This is the fixed half of a robot's bend joint, between forearm and swinging head. The origin is the wrist centre, x runs toward the forearm and y along the bend axis. The forearm's face is at x = 165, with twelve M6 rods on a 74 mm circle and two 5 mm dowels at z = ±39; a bearing cartridge enters there, 60 mm across as far as x = 96 and 59 mm from there to x = 36. A reducer sits at y = 54, with a 110 mm spigot 5 mm long and sixteen M5 screws on 123 mm. Toward -y it carries a seal sleeve and a bearing, both of 40 mm bore, from y = -50 to -66, and holds two 28 mm bearings at y = -31 to -39 and -53 to -61. Their shaft runs out toward -y to a gear, whose 20 mm hub reaches in as far as y = -61. Mitre gears 59 mm across mesh at the centre, in grease that must be drained. The head's cavity is 160 mm across on the reducer's side. To zero the joint, a gauge's 4 mm pin enters from the -y side at x = 0, z = -70, in a face at y = 42. Peaks are 560 N m in bend and 570 in roll. Need: 600 a year.

Two crossing bores with a gear room between them make a natural cored casting, and the part is carried at the end of a long arm, so I choose A356, sand-cast and milled. The core is 62 mm across along x and at least 66 along y, which clears the 59 mm gears.

A 152 mm disc carries the reducer. It stands 4 mm clear of the head's cavity, and its 12 mm thickness gives the M5 screws enough thread. On the other side a 40 mm trunnion takes sleeve and bearing outside and the outer of the two small bearings inside; 6 mm of wall remains between them. The inner one sits behind it in the body, in the same bore.

The neck is about 78 mm high at its waist, which leaves 9 mm round the cartridge's seat, and widens to 97 mm at the forearm for the M6 circle. Both 5 mm dowel holes are round here, so any tolerance has to be taken up in the forearm. An M10 x 1 port underneath drains the gear room.

The model, in CadQuery:

```python
"""Wrist body."""

import math
import cadquery as cq

FOREARM = 1025
STOCK = 3  # on cast faces that are machined
LEAD = 0.5  # lead-in chamfer
MILLED = 0.05  # on a seat of over 100, which is beyond the boring head and is milled
BOND = 0.02  # in a bearing seat, for retaining compound
PITCH = {5: 0.8, 6: 1}
REDUCER_BODY, REDUCER_DEPTH = 110, 5
REDUCER_BOLTS = (16, 123, 5)  # count, circle, thread
FOREARM_END = -860
TIE_ROD_IN = 13
WRIST_DOWELS = [(0, -39), (0, 39)]
WRIST_END = FOREARM + FOREARM_END
WRIST_ROWS = [(-8, -45, 46, 44, 4), (30, -47, 46, 45, 4), (58, -46, 45, 43, 3), (82, -44, 42, 41, 2.5), (115, -40, 40, 39, 2), (140, -44, 44, 44, 2), (WRIST_END + STOCK, -48.5, 48.5, 48.5, 2)]
B_SEAT = 54
WRIST_PORT_Z = -47.5  # grease outlet
BODY_FACE = -50
TRUNNION_END = -66
CROSS_BEARINGS = (31, 53)


def section(x, y0, y1, high, n):
    """A full, round-cornered outline across X. n: 2 an ellipse, 6 nearly square."""
    y, half, edges = (y0 + y1) / 2, (y1 - y0) / 2, []
    for rise in (high, -high):
        turns = [k * math.pi / 400 for k in range(401)]
        fine = [
            (
                y + half * math.copysign(abs(math.cos(t)) ** (2 / n), math.cos(t)),
                rise * abs(math.sin(t)) ** (2 / n) if 0 < k < 400 else 0,
            )
            for k, t in enumerate(turns)
        ]
        run = [0]
        for a, b in zip(fine, fine[1:]):
            run.append(run[-1] + math.dist(a, b))
        between = []
        for k in range(1, 12):
            s = run[-1] * k / 12
            i = sum(length <= s for length in run) - 1
            t = (s - run[i]) / (run[i + 1] - run[i])
            between.append([a + (b - a) * t for a, b in zip(fine[i], fine[i + 1])])
        way = cq.Vector(0, 0, math.copysign(run[-1] / 12, rise))
        points = [cq.Vector(x, *p) for p in (fine[0], *between, fine[-1])]
        edges.append(cq.Edge.makeSpline(points, tangents=[way, way * -1], parameters=list(range(13)), scale=False))
    return cq.Wire.assembleEdges(edges)


def flowing(rows, count=14):
    """A smooth solid along X through rows (x, y0, y1, half, n), lofted at even steps on curves that don't overshoot them."""
    rates = [[(v - u) / (b[0] - a[0]) for u, v in zip(a, b)] for a, b in zip(rows, rows[1:])]
    slopes = [rates[0], *([2 * p * q / (p + q) if p * q > 0 else 0 for p, q in zip(a, b)] for a, b in zip(rates, rates[1:])), rates[-1]]
    wires = []
    for i in range(count):
        x = rows[0][0] + (rows[-1][0] - rows[0][0]) * i / (count - 1)
        k = min(sum(row[0] <= x for row in rows), len(rows) - 1) - 1
        h = rows[k + 1][0] - rows[k][0]
        t = (x - rows[k][0]) / h
        row = [(1 + 2 * t) * (1 - t) ** 2 * a + t * (1 - t) ** 2 * h * p + t * t * (3 - 2 * t) * b + t * t * (t - 1) * h * q for a, b, p, q in zip(rows[k], rows[k + 1], slopes[k], slopes[k + 1])]
        wires.append(section(*row))
    return cq.Solid.makeLoft(wires)


def around_y(points):
    """Revolves an outline of (radius, y) about Y."""
    return cq.Workplane("ZY").polyline(points).close().revolve(360, (0, 0, 0), (0, 1, 0))


def around_x(points):
    """Revolves an outline of (x, radius) about X."""
    return cq.Workplane("XZ").polyline(points).close().revolve(360, (0, 0, 0), (1, 0, 0))


def drilled(places, d, depth, drill, deep):
    """Holes down from a workplane's points, each over the deeper, pointed hole of its drill."""
    half = [(0, 0), (d / 2, 0), (d / 2, -depth), (drill / 2, -depth), (drill / 2, -deep), (0, -deep - 0.182 * drill)]
    tool = cq.Workplane("XZ").polyline(half).close().revolve(360, (0, 0, 0), (0, 1, 0)).val()
    return places.eachpoint(lambda loc: tool.moved(loc), True)


def tapped(places, d, depth, pitch=0):
    pitch = pitch or PITCH[d]
    return drilled(places, d, depth, round(d - pitch + 0.01, 1), depth + 2 * pitch)


def reamed(places, d, depth):
    return drilled(places, d, depth, d - 0.2, depth + 0.5)


# Casting: the neck, and the trunnion, drum and flange across it
turn = math.radians(268)  # keeps the drum's seam clear of the neck
half_plane = cq.Plane(
    origin=(0, 0, 0),
    xDir=(math.cos(turn), 0, math.sin(turn)),
    normal=(-math.sin(turn), 0, math.cos(turn)),
)
s = math.sqrt(0.5)
drum = (
    cq.Workplane(half_plane)
    .moveTo(0, B_SEAT + STOCK)
    .lineTo(0, TRUNNION_END - STOCK)
    .lineTo(23, TRUNNION_END - STOCK)
    .lineTo(24, BODY_FACE - 2)
    .lineTo(37, BODY_FACE - 2)
    .threePointArc((37 + 10 * s, BODY_FACE + 8 - 10 * s), (47, BODY_FACE + 8))
    .lineTo(47, 37)
    .threePointArc((52 - 5 * s, 37 + 5 * s), (52, 42))
    .lineTo(74, 42)
    .threePointArc((74 + 2 * s, 44 - 2 * s), (76, 44))
    .lineTo(76, B_SEAT + STOCK)
    .close()
    .revolve(360, (0, 0, 0), (0, 1, 0))
)
body = cq.Workplane(obj=flowing(WRIST_ROWS)).union(drum)
# only the seam between neck and drum, not the neck's own long edges
body = body.edges("%BSPLINE").filter(lambda e: e.BoundingBox().xmax < 100).fillet(4)

pad = (
    cq.Workplane("XZ", origin=(47, -38, 0))
    .placeSketch(cq.Sketch().rect(34, 28).vertices().fillet(5))
    .extrude(-38 - (BODY_FACE - 2), taper=3)
)
body = body.union(pad)

# Cored hollows
body = body.cut(around_y([(0, -31.5), (33, -31.5), (34, 70), (0, 70)]).faces("<Y").edges().fillet(2))
body = body.cut(around_x([(0, 0), (0, 31), (96, 31), (100, 27), (WRIST_END + 10, 27), (WRIST_END + 10, 0)]))

# Flange face and reducer seat
r = (REDUCER_BODY + MILLED) / 2
floor = B_SEAT - REDUCER_DEPTH - 0.5
body = body.cut(
    around_y([
        (0, B_SEAT + STOCK), (78, B_SEAT + STOCK), (78, B_SEAT), (r + LEAD, B_SEAT),
        (r, B_SEAT - LEAD), (r, floor), (0, floor),
    ])
)

# Bearing seat and the bore through the trunnion
r = (28 + BOND) / 2
floor = -CROSS_BEARINGS[1] - 8
body = body.cut(
    around_y([
        (0, -31.5), (r + LEAD, -31.5), (r, -31.5 - LEAD), (r, floor),
        (12, floor), (12, -70), (0, -70),
    ])
)

# Trunnion and the face round it
body = body.cut(
    around_y([
        (0, -70), (67, -70), (67, BODY_FACE), (20, BODY_FACE),
        (20, TRUNNION_END + LEAD), (20 - LEAD, TRUNNION_END), (0, TRUNNION_END),
    ])
)

# End face and seat toward the forearm
body = body.cut(
    around_x([
        (WRIST_END - 70, 0), (WRIST_END - 70, 30), (WRIST_END - LEAD, 30), (WRIST_END, 30 + LEAD),
        (WRIST_END, 60), (WRIST_END + 5, 60), (WRIST_END + 5, 0),
    ])
)

# Reducer bolts
count, circle, thread = REDUCER_BOLTS
flange = cq.Workplane("ZX", origin=(0, B_SEAT, 0))
body = body.cut(tapped(flange.polarArray(circle / 2, 180 / count, 360, count), thread, 14))

# Forearm bolts and dowels
end = cq.Workplane("YZ", origin=(WRIST_END, 0, 0))
body = body.cut(tapped(end.polarArray(74 / 2, 15, 360, 12), 6, TIE_ROD_IN + 2))
body = body.cut(reamed(end.pushPoints(WRIST_DOWELS), 5, 8))

# Grease outlet and zero hole
body = body.cut(tapped(cq.Workplane("YX", origin=(0, 0, WRIST_PORT_Z)).pushPoints([(0, 0)]), 10, 17, 1))
body = body.cut(reamed(cq.Workplane("XZ", origin=(0, 42, 0)).pushPoints([(0, -70)]), 4, 7))

result = body
```
